A spring in the trigger of a toy hand pulls on a sliding yoke in its palm, and this part links the two. It also sets the slack of the finger tendons on the finished toy. Heights count from the underside of the lower washer.

- Lower end: carries a washer of 3.2 mm bore, 9 mm across, on which the spring presses. Below the washer there is room 5.5 mm wide and 2.5 mm high, then a straight way of 3.4 mm for a 2 mm hexagon driver.
- Upper end: an M2.5 nylon-insert nut, held against turning, from 181.5 to 184.25 mm. It must be able to move 2 mm either way.
- Between them: passages of 2.7 mm. Springs and washers are threaded on from the upper end.
- Tension: up to 92 N.
- Dry indoor use, inside the toy.
- One per toy, 100,000 a year.

Turning one end has to shorten the link, so the rod is itself a long screw, 186.75 mm under its head. The nut stands still in the yoke and climbs 0.45 mm a turn.

At 92 N the weakest section is the thread: 92/3.4 = 27 MPa. Soft C10C steel is enough, and it heads well. The rod is made from 2.2 mm wire as a spoke is. Two blows form the head, and rolling raises the M2.5 thread from the wire without cutting. Turning it from bar would waste most of the metal and whip so slender a shaft. Zinc plating keeps off rust.

The head is 5 mm across, which bears on the washer and clears its 5.5 mm room. It is 2 mm high with a hexagon socket 1.3 mm deep. The 0.7 mm left under the socket shears with 92/(π × 2.2 × 0.7) = 19 MPa. Twelve millimetres of thread cover the nut and its adjustment.

CAD program (CadQuery, mm):

```python
"""Pull rod. A socket head at its lower end, M2.5 at the upper."""

import math

import cadquery as cq

SEAT = 0.1
LEAD_IN = 0.3
WRIST = 275  # above the heel of the handle
STROKE = 20
ROD_D = 2.5
ROD_WIRE = 2.2
ROD_THREAD_L = 12
ROD_TAIL = 2.5
ROD_HEAD_D = 5
ROD_HEAD_H = 2
SOCKET_AF = 2.05
SOCKET_DEPTH = 1.3
ROD_SEAT = 3  # the slotted walls on which nut and overload spring bear
NUT_H = 2.75
YOKE_AT = 16
LEDGE_T = 4
HANDLE_EDGE_R = 4.5
OPENING_HIGH = 84
BAR_AT = 51
TRAY_AT = OPENING_HIGH + HANDLE_EDGE_R + STROKE - BAR_AT
LEDGE_AT = TRAY_AT + LEDGE_T
ROD_L = WRIST + YOKE_AT + ROD_SEAT + NUT_H + ROD_TAIL - (BAR_AT + LEDGE_AT)  # from under its head


def rod_profile(thread_d):
    """Half the rod's section, from its head up; z = 0 is the face under the head."""
    head, wire, thread, start = ROD_HEAD_D / 2, ROD_WIRE / 2, thread_d / 2, ROD_L - ROD_THREAD_L
    swell = [(wire, start - LEAD_IN), (thread, start)] if thread > wire else []
    return [(0, -ROD_HEAD_H), (head - LEAD_IN, -ROD_HEAD_H), (head, LEAD_IN - ROD_HEAD_H), (head, 0), (wire, 0),
            *swell, (thread, ROD_L - thread + wire - SEAT), (wire - SEAT, ROD_L), (0, ROD_L)]


rod = cq.Workplane("XZ").polyline(rod_profile(ROD_D)).close().revolve(360, (0, 0), (0, 1))
socket = (
    cq.Workplane("XY")
    .workplane(offset=-ROD_HEAD_H)
    .polygon(6, SOCKET_AF / math.cos(math.pi / 6))
    .extrude(SOCKET_DEPTH)
)

result = rod.cut(socket)
```
